- Holds a rotary encoder in line with a shaft's end, outside a crawler's side plate.
- Datum: the plate's outer face, on the shaft's axis.
- Plate: a 19 mm bore, true to the shaft's bearing and 2 mm deep; three M3 threads on a 35 mm circle. Its top edge is 21.5 mm above the axis.
- A magnet in the shaft's end stands 1 mm proud of the datum. The encoder must face it at 0.5 mm.
- Encoder: 20 mm diameter, 15 mm long, with its lead at the back. It must not turn.
- A plug-in cap follows, with a 22 mm spigot, 8 mm long, sealed by an O-ring. Two M3 dog-point screws, 120 degrees apart and 19.4 mm from the datum, hold it.
- Splashed with water.
- 20 a year.

Everything here is round and coaxial, so it is turned from 6061 bar. The seats for encoder and cap are cut in one chucking, the pilot in the next.

The gap to the magnet comes from one shoulder. It lies 1.5 mm from the plate's face, which puts the encoder 0.5 mm from a magnet that stands 1 mm proud. A 16 mm hole lets the magnet see the encoder.

The 20 mm seat is 15 mm deep. Above it the bore widens to 22 mm for 8.5 mm, so the 8 mm spigot doesn't press on the encoder.

The body is 28 mm outside. Its walls, 4 mm at the encoder and 3 mm at the cap, carry the threads for one M3 set screw on the encoder and two on the cap. The 42 mm flange, 3 mm thick, takes the three screws and just stays below the plate's top edge.

CAD program (CadQuery, mm):

```python
"""Encoder barrel. One set screw holds the encoder on its shoulder, and two hold the cap."""

import cadquery as cq

BARREL_D = 28
BARREL_L = 25
BARREL_FLANGE = 42
BARREL_PCD = 35
ENCODER_D = 20
ENCODER_Z = (1.5, 16.5)
CAP_SPIGOT = (22, 8)
CAP_SCREW_Z = 19.4
CAP_SCREW_ANGLES = (75, 195)
CLEAR = {2.5: 2.9, 3: 3.4, 4: 4.5, 5: 5.5, 6: 6.6}
LEAD_IN = 0.4


def mid(span):
    return (span[0] + span[1]) / 2


ENCODER_SCREW = (mid(CAP_SCREW_ANGLES), mid(ENCODER_Z))
CAP_SCREWS = [(turn, CAP_SCREW_Z) for turn in CAP_SCREW_ANGLES]

# Half the section, through corners (radius, z)
section = [
    (16 / 2, -1.5),
    (18.95 / 2 - LEAD_IN, -1.5),
    (18.95 / 2, -1.5 + LEAD_IN),
    (18.95 / 2, 0),
    (BARREL_FLANGE / 2 - LEAD_IN, 0),
    (BARREL_FLANGE / 2, LEAD_IN),
    (BARREL_FLANGE / 2, 3 - LEAD_IN),
    (BARREL_FLANGE / 2 - LEAD_IN, 3),
    (BARREL_D / 2, 3),
    (BARREL_D / 2, BARREL_L - LEAD_IN),
    (BARREL_D / 2 - LEAD_IN, BARREL_L),
    # the cap's seat with its lead-in
    (CAP_SPIGOT[0] / 2 + LEAD_IN, BARREL_L),
    (CAP_SPIGOT[0] / 2, BARREL_L - LEAD_IN),
    (CAP_SPIGOT[0] / 2, ENCODER_Z[1]),
    # the encoder's seat with its lead-in
    (ENCODER_D / 2 + LEAD_IN, ENCODER_Z[1]),
    (ENCODER_D / 2, ENCODER_Z[1] - LEAD_IN),
    (ENCODER_D / 2, ENCODER_Z[0]),
    (16 / 2, ENCODER_Z[0]),
]

barrel = cq.Workplane("XZ").polyline(section).close().revolve(360, (0, 0), (0, 1))

# Screw holes through the flange
flange_holes = (
    cq.Workplane("XY")
    .polarArray(BARREL_PCD / 2, 90, 360, 3)
    .circle(CLEAR[3] / 2)
    .extrude(3)
)
barrel = barrel.cut(flange_holes)

# Set screws, from the bore out through the wall
for turn, z in [ENCODER_SCREW, *CAP_SCREWS]:
    screw = (
        cq.Workplane("YZ", origin=(0, 0, z))
        .circle(3 / 2)
        .extrude(BARREL_D / 2)
        .rotate((0, 0, 0), (0, 0, 1), turn)
    )
    barrel = barrel.cut(screw)

result = barrel
```
